- Catches what leaks from a cuvette chamber that hangs over a high-voltage board, and leads it out of the case.
- Datum: drawer's underside, below the cuvette; y inward, z up, in mm.
- Chamber: underside z -2.6. Springs and screw heads reach 21 to each side, contact tabs reach y 43.5.
- It can share the chamber's four rear screws, 2.9 x 13 tapping, at x ±21.5, y -36 and 2. The ears there are 8 wide, with undersides at z 47.5.
- Case front wall: inner face at y -125. The lid slopes 45° inward and up through y -123.8, z 15. Behind the slope its underside is level at z 62, then rises toward the rear. On the right a case post comes in to x 28.9 at y -99.5.
- The drawer, 22.4 wide, passes out through the front above a sill whose underside is at z -3 and whose drip edge is at y -121.
- Outlet: a 9.4 bore in the case floor at x 0, y -100, its top at z -17.
- A few millilitres of saline; cleaned with 70% ethanol. Flame-retardant; 1,000 a year.

Liquid has to reach one outlet near the front, wherever it drips. The floor is therefore a shallow cone that falls 2 degrees toward the spout from every side. The spout runs down to z -19, 2 mm into the outlet's bore, so drops can't miss it.

The tub is 57 mm wide and runs from y -124.5 to 70, round the chamber with its springs and tabs. The front wall is notched for the drawer and sill. The drip edge ends inside the wall, so what runs along the sill falls into the tray. The top is cut to follow the lid's slope.

Under the four rear ears the walls step in and leave 2 mm shelves. The chamber's own screws pass through these, and no further fixings are needed.

It is moulded in PC-ABS V0 with 2 mm walls. All walls draft along one pull. The screw holes are straight, but only 2 mm deep and along the same pull, so the mould needs no slides.

The model, in FreeCAD:

```python
"""Spill tray."""

import math
import FreeCAD as App
import Part
from FreeCAD import Vector

DEPTH = 246
WALL = 3
NOSE = 12.5
NOSE_TOP = 90
SCOOP = 45
FAR = 200  # a cut runs out so far
HOLDER_AT = (117, -7.5, 75)  # the datum's place in the case
HOLDER_W = 22.4
FINE_DRAFT = 0.6
SLOT_PLAY = 0.5
CHAMBER_WALL = 2.5
CHAMBER_H = 50
EAR_X, EAR_YS, EAR_W = 21.5, (-78, -36, 2), 8
TRAY_W, TRAY_FRONT, TRAY_REAR, TRAY_TOP, TRAY_LOW, TRAY_WALL, TRAY_FALL = 57, -125, 70, 61, -12, 2, 2
TRAY_R = 5
DRAIN = 4
SPOUT_Y = -100
SPOUT_END = -19
SILL_T = 2.5
tan = lambda degrees: math.tan(math.radians(degrees))
SCOOP_FACE = App.Placement(Vector(0, -DEPTH / 2 - NOSE, NOSE_TOP), App.Rotation(Vector(1, 0, 0), SCOOP))
HOLDER = App.Placement(Vector(*HOLDER_AT), App.Rotation())
EARS = [(side * EAR_X, y) for y in EAR_YS for side in (-1, 1)]
TRAY_EARS = EARS[2:]
CHAMBER_SLOPE = HOLDER.inverse() * SCOOP_FACE * App.Placement(Vector(0, 0, -WALL - 1), App.Rotation())


def round_wire(centres, radius, z):
    """The outline around equal circles, whose centres run counterclockwise from the front right."""
    turn = 360 / len(centres)
    arcs = [
        Part.makeCircle(radius, Vector(x, y, z), Vector(0, 0, 1), i * turn - 90, (i + 1) * turn - 90)
        for i, (x, y) in enumerate(centres)
    ]
    edges = []
    for arc, following in zip(arcs, arcs[1:] + arcs[:1]):
        edges += [arc, Part.makeLine(arc.Vertexes[-1].Point, following.Vertexes[0].Point)]
    return Part.Wire(edges)


def drafted(centres, radius, top, depth, draft):
    """A rounded block that reaches down from top and narrows by the draft."""
    upper = round_wire(centres, radius, top)
    lower = round_wire(centres, radius - depth * tan(draft), top - depth)
    return Part.makeLoft([upper, lower], True, True)


def tray_hull(inset):
    """The spill tray's outside, or the room that lies inset within it. The floor falls to the spout; the walls dip in under the ears."""
    x, front, rear = TRAY_W / 2 - TRAY_R, TRAY_FRONT + TRAY_R, TRAY_REAR - TRAY_R
    corners = [(x, front), (x, rear), (-x, rear), (-x, front)]
    hull = drafted(corners, TRAY_R - inset, TRAY_TOP, TRAY_TOP - SPOUT_END, FINE_DRAFT)

    low, spout = TRAY_LOW + inset, DRAIN / 2 + TRAY_WALL - inset
    points = [(0, SPOUT_END), (spout - 0.4, SPOUT_END), (spout, low), (FAR, low + FAR * tan(TRAY_FALL)), (FAR, TRAY_TOP), (0, TRAY_TOP)]
    profile = Part.Face(Part.makePolygon([Vector(x, SPOUT_Y, z) for x, z in points + points[:1]]))
    hull = hull.common(profile.revolve(Vector(0, SPOUT_Y, 0), Vector(0, 0, 1), 360))

    roof = CHAMBER_H - CHAMBER_WALL - TRAY_WALL + inset
    dips = []
    for x, y in TRAY_EARS:
        ends = [(1.5 * x + EAR_X / 2, y), (1.5 * x - EAR_X / 2, y)]
        dips.append(drafted(ends, EAR_W / 2 + inset, roof, CHAMBER_H - SPOUT_END, -FINE_DRAFT))
    return hull.cut(dips).removeSplitter()


def tray_notch():
    bottom = -SLOT_PLAY - SILL_T - 0.5
    wires = []
    for height in (0, TRAY_TOP):
        x = HOLDER_W / 2 + 2 * SLOT_PLAY + height * tan(3)
        y = 2 * TRAY_WALL + height * tan(3)
        corners = [(-x, -y), (x, -y), (x, y), (-x, y), (-x, -y)]
        wires.append(Part.makePolygon([Vector(px, TRAY_FRONT + py, bottom + height) for px, py in corners]))
    return Part.makeLoft(wires, True, True)


def make_spill_tray():
    tray = tray_hull(0).cut(tray_hull(TRAY_WALL)).cut(tray_notch())
    above = Part.makeBox(2 * FAR, 2 * FAR, FAR, Vector(-FAR, -FAR, 0))
    tray = tray.cut(above.transformed(CHAMBER_SLOPE.toMatrix()))
    depth = CHAMBER_WALL + TRAY_WALL
    holes = [Part.makeCylinder(1.7, depth, Vector(x, y, CHAMBER_H - depth)) for x, y in TRAY_EARS]
    return tray.cut(holes).removeSplitter()


result = make_spill_tray()
Part.show(result)
```
